- Joins a bought wheel to a gearmotor shaft on a small indoor robot. Eight are needed a year.
- Distances run outward along the axle from the gearbox face.
- The gearbox boss ends at 6 mm.
- Shaft: 6 mm across, ending at 21.5; a flat 2.5 mm from the axis runs from 8.5 to the end.
- Wheel: hexagon socket for 12 mm across flats, open toward the gearbox, floor at 37. Behind the floor is a 6 mm web with a clearance hole for an M4 screw, put in from outside.
- Torque 0.4 N m in both directions, with frequent reversals; up to 50 N of weight at the wheel's middle, at 31.
- The wheel must come off without disturbing the motor.

Hexagon bar of 12 mm across flats already has the shape that the wheel's socket wants, so the hub is a sawn length with holes. Brass reams and taps easily by hand.

It is 30 mm long. It starts at 7 mm, 1 mm clear of the gearbox boss, and ends on the socket's floor, so the wheel's screw clamps the web against it.

The 6 mm bore is 16 mm deep for 14.5 mm of shaft. Beyond it the hole narrows to an M4 thread for the wheel's screw.

Two M3 set screws, 5 and 11 mm from the inner end, both land on the shaft's flat. At the shaft's surface 0.4 N m is about 130 N, and two screws share it through each reversal. The wall gives them 3 mm of thread, and 3 mm long screws on the flat sit 0.5 mm below the surface, so the wheel slides over them.

The model, in OpenSCAD:

```openscad
// Wheel hub. z runs outward from its inner end, which lies 7 mm from the gearbox face.

$fn = 96;

LEAD_IN = 0.4;
HUB_AF = 12;
HUB_L = 30;
HUB_BORE = 6;
HUB_DEPTH = 16;
HUB_SET = [5, 11];
eps = 0.01;

module hexagon(across_flats) {
    circle(r = across_flats / 2 / cos(30), $fn = 6);
}

difference() {
    linear_extrude(HUB_L) hexagon(HUB_AF);

    rotate_extrude()
        polygon([
            [0, -eps],
            [HUB_BORE / 2 + LEAD_IN, -eps],
            [HUB_BORE / 2 + LEAD_IN, 0],
            [HUB_BORE / 2, LEAD_IN],
            [HUB_BORE / 2, HUB_DEPTH],
            [2, HUB_DEPTH + 0.6],
            [2, HUB_L + eps],
            [0, HUB_L + eps]
        ]);

    for (z = HUB_SET)
        translate([0, 0, z])
            rotate([-90, 0, 0])
                cylinder(d = 3, h = HUB_AF / 2 + eps);
}
```
